On a wearable chair, a sprung collar on the leg chooses between two sitting angles. A finger-operated catch in the collar stops it under two lugs, or lets it rise past them. Design the catch. x is outward from the leg's middle, y toward the wearer from the tube's axis.

- Lugs on the tube: at x ±6.6, 4 mm wide, from y 17 to 20.3. Catch out: both block it. Catch pressed in 4.6 mm: both pass.
- Tube: half-width 23 mm, front at y 17.
- Collar: a 1.7 mm high groove across the front, closed at y 25.4. The side wall's outer face is at x 33.2, 2.3 mm thick, with a slit 2 mm high from y 0 to 11.2, open at y 0 during assembly.
- Return spring: 4 mm outside, 3 mm inside, along x at y 21.3. It runs from x −30.4, 14.4 mm long at rest, and gives 3 to 8 N.
- The collar's spring lifts with 16 N.
- It must serve left and right legs. Annual need: 40,000.

Everything here happens in one plane, so a flat blank is enough: 1.5 mm DC01 steel, stamped in one stroke, tumbled and zinc plated. Turned over, the same blank fits the other leg.

The blank is a hook. A bridge crosses in front of the tube, and an arm turns back along its side and out through the slit. The bridge has two notches, 4.6 mm wide, set 4.6 mm outward of the lugs. At rest solid metal lies under both lugs; pressed in, the notches line up and the lugs pass. Steel 4.6 mm deep remains in front of each notch, ample for 16 N.

The arm's inner edge is at x 28, so it stops 0.4 mm short of the tube when pressed. Outside the wall the tab has ears that meet the collar after 4.6 mm. Inside, a shoulder keeps the catch from coming out. A peg 2.4 mm wide and 6 mm long holds the spring; its diagonal with the sheet is 2.8 mm, just under the coil's 3 mm.

The part in CadQuery (millimetres):

```python
"""Selector catch."""

import math
import cadquery as cq

DRAFT = 1
PLAY = 0.2  # between the catch's front edge and the closed end of the collar's groove
FLAT = 12  # the straight part of the oval section
TUBE_R = 17
TONGUE_FRONT = 25
LUG_X = 6.6
LUG_W = 4
LUG_Y = 20.3
SELECTOR_TOP, SELECTOR_END, SELECTOR_TOP_W, SELECTOR_END_W = -26.5, -102, 58, 67
SELECTOR_WALL = 2.3
LIP_Y = TONGUE_FRONT + 0.4
LATCH_Z, LATCH_T, LATCH_STROKE = -97, 1.5, LUG_W + 0.6  # the selector's catch, whose tab stands out on the outer side
LATCH_STEM, LATCH_HEAD, LATCH_BACK, LATCH_PEG = (0.3, 11), (2.4, 3), 17.4, (2.4, 6)
LATCH_TAIL = -16
LATCH_SPRING_Y = 21.3
SIDES = (-1, 1)


def tan(degrees):
    return math.tan(math.radians(degrees))


def rounded(corners):
    """An outline through corners (u, v, radius)."""
    points = [corner[:2] for corner in corners]
    outline = cq.Sketch().polygon(points + points[:1])
    for u, v, radius in corners:
        outline = outline.reset().vertices(cq.selectors.NearestToPointSelector((u, v, 0))).fillet(radius)
    return outline.reset()


def selector_half_width(z):
    return (SELECTOR_TOP_W + (SELECTOR_END_W - SELECTOR_TOP_W) * (z - SELECTOR_TOP) / (SELECTOR_END - SELECTOR_TOP)) / 2


def latch_corners():
    """The catch's outline. Pressed in, its two notches let the tube's lugs pass."""
    (rear, stem), (head, ear), (peg, reach) = LATCH_STEM, LATCH_HEAD, LATCH_PEG
    neck = selector_half_width(LATCH_Z - LATCH_T / 2) + LATCH_STROKE
    inside = selector_half_width(LATCH_Z + LATCH_T / 2) - SELECTOR_WALL - (stem + 2 * ear) * tan(DRAFT)
    tip, flank, front = neck + head, FLAT / 2 + TUBE_R + LATCH_STROKE + 0.4, LIP_Y - PLAY
    tab = [(flank, rear), (neck, rear), (neck, rear - ear), (tip, rear - ear), (tip, stem + ear), (neck, stem + ear), (neck, stem), (inside, stem), (inside, stem + 2 * ear)]
    bridge = [(inside - 8, front), (LATCH_TAIL, front)]
    for x, y in ((0, peg), (reach, peg), (reach, -peg), (0, -peg)):
        bridge += [(LATCH_TAIL - x, LATCH_SPRING_Y + y / 2)]
    bridge += [(LATCH_TAIL, LATCH_BACK)]
    for side in SIDES:
        left, right = [side * LUG_X + LATCH_STROKE + s * (LUG_W / 2 + 0.3) for s in SIDES]
        bridge += [(left, LATCH_BACK), (left, LUG_Y + 0.3), (right, LUG_Y + 0.3), (right, LATCH_BACK)]
    return [(x, y, 0.4) for x, y in tab + bridge] + [(flank - 7, LATCH_BACK, 6), (flank, stem - 2, 8)]


result = (
    cq.Workplane("XY")
    .workplane(offset=-LATCH_T / 2)
    .placeSketch(rounded(latch_corners()))
    .extrude(LATCH_T)
)
```
